- Closes the front of a 690 V switch's mechanism, keeps its springs in, and stops its star wheel at OFF and ON.
- Datum: the head's front face and the wheel's axis, X along the detents.
- Head: 49.6 x 35.6 mm, with four pins 3 mm across and 1 mm high at X ±19.3, Y ±14.4.
- Two 2.9 mm tapping screws pass through to the base at (-9.3, 14.4) and (9.3, -14.4). Their heads are 5.5 x 2.4 mm.
- Star wheel: 16.6 mm neck, and two lugs 45 degrees wide, 1.8 mm high, reaching 10.4 mm radius. At OFF they centre on 45 and 225 degrees; they turn 90 degrees clockwise.
- Springs lie 0.2 mm below the datum at Y ±3.7, beyond X ±9.7.
- A lock screw in the neck needs access from 5 mm up.
- Worst load: 4 N m on the wheel.
- 50,000 a year.

Live parts and arcs lie behind this cover, so the material is flame-retardant PA6 with 30% glass, injection moulded. The glass serves the end stops.

The lid is 4 mm thick: a 2 mm web, and 2 mm below it for the stops. These are 45 degrees wide and centred on 90 and 270 degrees, which leaves the lugs exactly a quarter turn. At 4 N m each takes 4,000 / (2 x 9.4) = 213 N on about 2.0 x 1.8 mm, or 60 MPa. They run out into the uncored rim, which backs them up.

The rest of the underside is cored between the two rows of holes, except for ribs 1.4 mm wide over the detents and springs. Without them a spring could rise 2 mm into the hollow.

The screw heads sink into notches 2.6 mm deep, with 1.4 mm left below. The notches are open at the edge, because a closed well 6.6 mm wide would leave a wall of only 0.1 mm. The four outer holes fit over the head's pins and place the lid. Two of the four inner ones stay empty.

CAD program (CadQuery, mm):

```python
"""Lid. The head's front face, the datum, lies at Z = 60, and +Z points to the front."""

import math

import cadquery as cq

FIT = 0.2
WALL = 1.8
SIDES = (-1, 1)
THROW = 90  # OFF to ON, clockwise from the front
WIDTH = 50
SCREW_X = 9.3
SCREW_Y = 14.4
POST_X = 19.3
SCREW_HOLE = 3.2
HEAD_H, HEAD_TOP, LID_T, NOTCH_W, NOTCH_DEPTH = 36, 60, 4, 6.6, 2.6
STOP_R = 10.4
STOP_ARC = 45
NECK_D = 16.6
DETENT_Y = 3.7
SKIN = 2


def up(z):
    return cq.Workplane("XY", origin=(0, 0, z))


def polar(r, angle):
    a = math.radians(angle)
    return (r * math.cos(a), r * math.sin(a))


def sector(wp, r, start, end):
    """A sector outline, cut short inside the neck hole."""
    return (
        wp.moveTo(*polar(r / 2, start))
        .lineTo(*polar(r, start))
        .threePointArc(polar(r, (start + end) / 2), polar(r, end))
        .lineTo(*polar(r / 2, end))
        .close()
    )


size = (WIDTH - 2 * FIT, HEAD_H - 2 * FIT)
holes = [(s * x, e * SCREW_Y) for x in (SCREW_X, POST_X) for s in SIDES for e in SIDES]

lid = (
    up(HEAD_TOP)
    .placeSketch(cq.Sketch().rect(*size).vertices().fillet(0.8))
    .extrude(LID_T, taper=1)
    .faces(">Z")
    .edges()
    .chamfer(0.4)
)
notches = (
    up(HEAD_TOP + LID_T)
    .pushPoints([(x, y * (1 + 2 / SCREW_Y)) for x, y in holes])
    .slot2D(4 + NOTCH_W, NOTCH_W, 90)
    .extrude(-NOTCH_DEPTH)
)
lid = lid.cut(notches)

# Cored underside, with two end stops and ribs over the detents and their springs
core_h = LID_T - SKIN
core = (
    up(HEAD_TOP)
    .rect(size[0] - 2 * WALL, 2 * SCREW_Y - NOTCH_W - 2.6)
    .extrude(core_h)
    .union(up(HEAD_TOP).circle(STOP_R + 0.7).extrude(core_h))
)
for a in (THROW, THROW + 180):
    core = core.cut(sector(up(HEAD_TOP), STOP_R + 2, a - STOP_ARC / 2, a + STOP_ARC / 2).extrude(core_h))
ribs = (
    up(HEAD_TOP)
    .pushPoints([(s * (STOP_R + 1 + WIDTH) / 2, i * DETENT_Y) for s in SIDES for i in range(-2, 3)])
    .rect(WIDTH - STOP_R - 1, 1.4)
    .extrude(core_h)
)
lid = lid.cut(core.cut(ribs))

neck = up(HEAD_TOP).circle(NECK_D / 2 + 0.15).extrude(LID_T)
screws = up(HEAD_TOP).pushPoints(holes).circle(SCREW_HOLE / 2).extrude(LID_T)

result = lid.cut(neck).cut(screws)
```
